Inside each hollow epoxy pole of a 12 kV breaker, the wall runs only 143 mm from the live lower terminal down to the earthed shelf, and in dusty, unheated rooms from −15 to +40 °C the surface path should be at least 240 mm; this part has to lengthen it. Heights count from the shelf: the hollow is round, 102 mm wide at the shelf and 98 mm at 200 mm, with a pocket at the rear, about 51 mm wide, that reaches 55 mm from the axis, and a live copper strap hangs down to 128 mm. An insulating pull rod, up to 68 mm across, is put in from below afterwards and rises 9 mm at each closing without touching; 4,500 poles are built a year.

The pole can't grow, so the path has to fold. I hang a petticoat in the hollow: a leak must run down its inside and climb again behind it, where little dust settles.

The skirt is 48 mm long, from 90 down to 42 mm above the shelf. With its web and the collar's edge it adds about 3 + 8 + 51 + 2 + 48 + 8 − 3 = 117 mm, so the path becomes about 260 mm. Its 78 mm bore leaves 5 mm round the rod, and 8 to 9 mm stay open between skirt and round wall, so that the fold isn't bridged.

A collar 30 mm high follows the wall, rear pocket included, and ends 8 mm below the strap. It is bonded over its whole face, with 0.1 mm left for the adhesive, because any gap behind it would be a short cut.

Silicone sheds water and gives way if the rod brushes it during fitting. It is injected between two mould halves that part at the web; the skirt thins from 3 to 2 mm so that it draws.

The model, in CadQuery:

```python
"""Inner shed. A petticoat inside the pole, bonded in over its whole collar. The way to earth runs down it and up again behind it, where little dust settles. z = 0 lies 120 below the shelf; z points up, y to the rear."""

import cadquery as cq

LOWER_ARM_Z = 285
SHELF_Z = 120
BULGE_Y = 65
INNER_SHED_Z, INNER_SHED_R, INNER_SHED_T, INNER_SHED_HANG, INNER_SHED_COLLAR, INNER_SHED_BOND = 210, 39, 3, 48, 30, 0.1  # 259 of creepage from the lower terminal to the shelf
STRAP_FACE = 55
CERAMIC_LOW = 345
END_CAP_H = 9
BOTTLE_LOW = CERAMIC_LOW - END_CAP_H
STRAP_POCKET = 24.5


def pole_room(inset=0):
    """The room of the pull rod and the strap."""
    half = STRAP_POCKET - inset
    room = (
        cq.Workplane("XZ")
        .polyline([(0, SHELF_Z), (51 - inset, SHELF_Z), (49 - inset, BOTTLE_LOW - 16), (0, BOTTLE_LOW - 16)])
        .close()
        .revolve(360, (0, 0, 0), (0, 1, 0))
    )
    pocket = (
        cq.Workplane("XZ")
        .polyline([(-half - 2, SHELF_Z), (half + 2, SHELF_Z), (half, LOWER_ARM_Z + 25), (-half, LOWER_ARM_Z + 25)])
        .close()
        .extrude(-(STRAP_FACE - inset))
    )
    return room.union(pocket)


outside = pole_room(INNER_SHED_BOND)
cup = pole_room(INNER_SHED_T).intersect(
    cq.Workplane("XY", origin=(0, 0, INNER_SHED_Z + INNER_SHED_T)).circle(BULGE_Y).extrude(INNER_SHED_COLLAR)
)
r, web, top, edge = INNER_SHED_R, INNER_SHED_Z, INNER_SHED_Z + INNER_SHED_COLLAR, INNER_SHED_Z - INNER_SHED_HANG
shed = (
    cq.Workplane("XZ")
    .polyline([(r, top), (r, web), (r + 0.5, edge), (r + INNER_SHED_T - 0.5, edge), (r + INNER_SHED_T, web), (BULGE_Y, web), (BULGE_Y, top)])
    .close()
    .revolve(360, (0, 0, 0), (0, 1, 0))
    .edges(cq.selectors.RadiusNthSelector(3))  # root of the petticoat, under the web
    .fillet(1.5)
    .faces("<Z")
    .edges()
    .fillet(0.9)
    .intersect(outside)
    .cut(cup)
)

result = shed
```
